The chest of a library robot has a V-shaped opening with a depth camera and a loudspeaker behind it. The opening needs a pane that looks black, lets infrared through and lets sound out.

Heights are from the floor, other sizes from the tower's upright axis.
- Opening: 1,103 to 1,181 mm high, about 366 mm wide, symmetrical.
- Shell round it: 3 mm wall. Its outer face lies 220 mm forward at 1,130 mm, and 217 mm at 1,000 and 1,220 mm. In plan it is crowned to 520 mm radius, with 120 mm corner radii. It is 436 mm wide at the axis, and each side leans in by 1.2° toward the front.
- Camera: two eyes, 9 mm to either side of the middle, looking 20° down. Its housing, 44 mm wide, reaches 213 mm forward at 1,131 mm.
- Loudspeaker: 40 mm square, middle 70 mm left of centre seen from the front, 1,143 mm high. Its face lies 202 mm forward.
- No fixings may show. It must stand a knock from a book trolley.
- 50 a year.

The camera leaves little depth. Behind a 3 mm wall and 0.2 mm of adhesive, a 2 mm pane ends 214.8 mm forward, which clears the camera's housing by little more than 1 mm at its corners. So the pane has to follow the shell's own curve closely, and a flat one would not fit.

It is formed from black polycarbonate that passes infrared, and takes a knock that would crack acrylic. Both camera eyes look through the plain sheet, so they need no holes.

The pane is a simple band rather than a V. It runs from 1,093 to 1,191 mm, which gives 10 mm of lap above and below the opening for bonding, and it wraps round both corners past the V's tips. The shell's edge alone draws the V.

Five 3 mm holes in front of the loudspeaker let the sound out. They step 7 mm sideways and 3.3 mm down, in line with the V's arm. They are drilled in a jig after trimming.

The part in CadQuery (millimetres):

```python
"""V insert. Black to the eye and clear to infrared, bonded behind the V; both eyes of the depth camera look through it."""

import math
import cadquery as cq

WALL = 3
BOND = 0.2
TOWER_W, TOWER_R, TOWER_CROWN, TOWER_DRAFT = 436, 120, 520, 1.2
TOWER_D = 420
CHEST = [(570, 211), (620, 207), (700, 206), (850, 210), (1000, 217), (1130, 220), (1220, 217), (1290, 211), (1310, 210)]
TOOL_RUN = 15
PANE = 2
PANE_LAP = 10
VEE = [(18, 1103), (192, 1181), (114, 1181), (111, 1169), (0, 1122)]
SPEAKER_AT = (-70, 1143)


def tan(degrees):
    return math.tan(math.radians(degrees))


def block(x, y, z):
    """A box between three pairs of coordinates."""
    return (
        cq.Workplane("XY", origin=(min(x), min(y), min(z)))
        .box(abs(x[1] - x[0]), abs(y[1] - y[0]), abs(z[1] - z[0]), centered=False)
    )


def tower_plan(z, inset, front):
    """The outline of the front half of a plan with a crowned end and round corners, its sides leaning in."""
    side, front, crown = TOWER_W / 2 - inset, front - inset, TOWER_CROWN - inset
    y0, y1 = -front - 1, TOOL_RUN + 1
    x0, x1 = side + y0 * tan(TOWER_DRAFT), side + y1 * tan(TOWER_DRAFT)
    front_corners = cq.selectors.BoxSelector((-TOWER_W, -TOWER_D, -1), (TOWER_W, -2 * TOOL_RUN, 1))
    plan = (
        cq.Sketch()
        .polygon([(-x0, y0), (x0, y0), (x1, y1), (-x1, y1), (-x0, y0)])
        .push([(0, crown - front)])
        .circle(crown, mode="i")
        .reset()
        .clean()
        .vertices(front_corners)
        .fillet(TOWER_R - inset)
        .reset()
    )
    return plan.faces().val().outerWire().moved(cq.Location(cq.Vector(0, 0, z)))


def chest_body(inset):
    return cq.Workplane(obj=cq.Solid.makeLoft([tower_plan(z, inset, front) for z, front in CHEST]))


PANE_BACK = -135
SOUND_HOLES, SOUND_D = [(SPEAKER_AT[0] + k * 7, SPEAKER_AT[1] - k * 3.3) for k in range(-2, 3)], 3

sound_drills = (
    cq.Workplane("XZ", origin=(0, -TOWER_D / 2 - 12, 0))
    .pushPoints(SOUND_HOLES)
    .circle(SOUND_D / 2)
    .extrude(-20)
)

result = (
    chest_body(WALL + BOND)
    .intersect(block((-TOWER_W, TOWER_W), (-TOWER_D, PANE_BACK), (VEE[0][1] - PANE_LAP, VEE[1][1] + PANE_LAP)))
    .cut(chest_body(WALL + BOND + PANE))
    .cut(sound_drills)
)
```
